Beside the bed of a travelling machine, a cable chain unrolls into a tray and rolls out again all day. Two equal trays lie end to end over 3,360 mm.

Datum: the middle of one tray, on its centreline.
- Support arms lie under it at 700 mm either way. Each has four M5 threads in a 30 mm square about the centreline.
- The chain's fixed end link has the same 30 mm square of holes and shares one arm's screws.
- The chain is 112 mm wide and 35 mm high, and must not climb out or rub hard on the sides.
- The bed's side is 90 mm from the centreline.
- It carries only the chain and its cables, in grain dust.
- 120 a year.

A plain channel does this: one sheet, two bends. I make it from 2 mm S235, laser cut with its holes, folded and painted.

It is 140 mm wide outside, so 136 mm inside, which gives the chain 12 mm on each side. The walls are 50 mm high and stand 13 mm above the chain lying on the floor, enough to lead it back in when it lands off line. They also stiffen the 1,400 mm between the arms. On the bed's side 20 mm stays free.

Each tray is 1,680 mm long and overhangs its arms by 140 mm, so the two meet without a joint piece. Both ends have the same 5.5 mm holes. Either tray can therefore take the chain's fixed end, and the shop keeps one part.

The model, in build123d:

```python
"""Cable tray."""

from collections import namedtuple
from build123d import *

Z = Vector(0, 0, 1)
LOW = (Align.CENTER, Align.CENTER, Align.MIN)
SIDES = (-1, 1)
CLEARANCE = {4: 4.5, 5: 5.5, 6: 6.6, 8: 9, 10: 11, 12: 13.5, 16: 17.5, 20: 22}
COUNTERBORE = {5: 9.5, 6: 11, 8: 15, 10: 18}
TRAY_L = 1680
TRAY_W = 140
TRAY_H = 50
TRAY_T = 2
TRAY_STATION = 700
END_HOLES = 30
Holes = namedtuple("Holes", "kind d points along depth through screw sink pitch lead", defaults=[0])


def at(point, up=Z, ahead=None):
    """A place whose z points up and whose x points ahead."""
    return Plane(origin=point, x_dir=ahead, z_dir=up).location


def grid(length, width, middle=(0, 0)):
    return [(middle[0] + a * length / 2, middle[1] + b * width / 2) for a in SIDES for b in SIDES]


def on(z, points):
    return [(x, y, z) for x, y in points]


def clear(screw, points, depth, along=-Z, sink=0):
    """Clearance holes for that screw, counterbored sink deep."""
    return Holes("plain", CLEARANCE[screw], points, along, depth, True, screw, sink, 0)


def pilot_hole(holes):
    """The drill that goes ahead of tap or reamer, and how deep its full diameter runs in a blind hole."""
    if holes.kind == "tap":
        return round(holes.d - holes.pitch + 0.01, 1), holes.depth + 2 * holes.pitch
    if holes.kind == "ream":
        return round(holes.d) - (0.2 if holes.d <= 13 else 0.5), holes.depth + 0.5
    return holes.d, holes.depth


def drill(patterns):
    """Cuts patterns of holes in the piece that is being built."""
    for holes in patterns.values():
        mouths = [at(point, holes.along) for point in holes.points]
        with Locations(*mouths):
            Cylinder(holes.d / 2, holes.depth, align=LOW, mode=Mode.SUBTRACT)
            if holes.sink:
                Cylinder(COUNTERBORE[holes.screw] / 2, holes.sink, align=LOW, mode=Mode.SUBTRACT)
            if holes.lead:
                Cone(holes.d / 2 + holes.lead, holes.d / 2 - holes.lead, 2 * holes.lead, align=LOW, mode=Mode.SUBTRACT)
        if not holes.through:
            d, depth = pilot_hole(holes)
            with Locations(*mouths):
                Cylinder(d / 2, depth, align=LOW, mode=Mode.SUBTRACT)
            with Locations(*[mouth * Pos(0, 0, depth) for mouth in mouths]):
                Cone(d / 2, 0, 0.3 * d, align=LOW, mode=Mode.SUBTRACT)


def outline(*corners):
    """A sketch of a polygon."""
    with BuildSketch(mode=Mode.PRIVATE) as sketch:
        Polygon(*corners, align=None)
    face = sketch.sketch.face()
    return face if face.normal_at().Z > 0 else -face


def bent_section(middle_line, t):
    """The section of a sheet along its middle line in x and z, with square bends of inside radius t."""
    points = [Vector(*p) for p in middle_line]
    ways = [(b - a).normalized() for a, b in zip(points, points[1:])]
    lefts = [Z.cross(way) * (t / 2) for way in ways]
    steps = [lefts[0], *[a + b for a, b in zip(lefts, lefts[1:])], lefts[-1]]
    face = outline(*[p + s for p, s in zip(points, steps)], *[p - s for p, s in zip(points[::-1], steps[::-1])])
    for k in range(1, len(points) - 1):
        inward = steps[k] * ways[k - 1].cross(ways[k]).Z
        for corner, radius in ((points[k] + inward, t), (points[k] - inward, 2 * t)):
            face = face.fillet_2d(radius, [face.vertices().sort_by_distance(corner)[0]])
    return Plane.XZ * face


TRAY_LINE = [((TRAY_T - TRAY_W) / 2, TRAY_H), ((TRAY_T - TRAY_W) / 2, TRAY_T / 2), ((TRAY_W - TRAY_T) / 2, TRAY_T / 2), ((TRAY_W - TRAY_T) / 2, TRAY_H)]
TRAY_HOLES = {"arms": clear(5, on(TRAY_T, [p for s in SIDES for p in grid(END_HOLES, END_HOLES, (0, s * TRAY_STATION))]), TRAY_T)}

with BuildPart() as tray:
    extrude(bent_section(TRAY_LINE, TRAY_T), TRAY_L / 2, both=True)
    drill(TRAY_HOLES)

result = tray.part
```
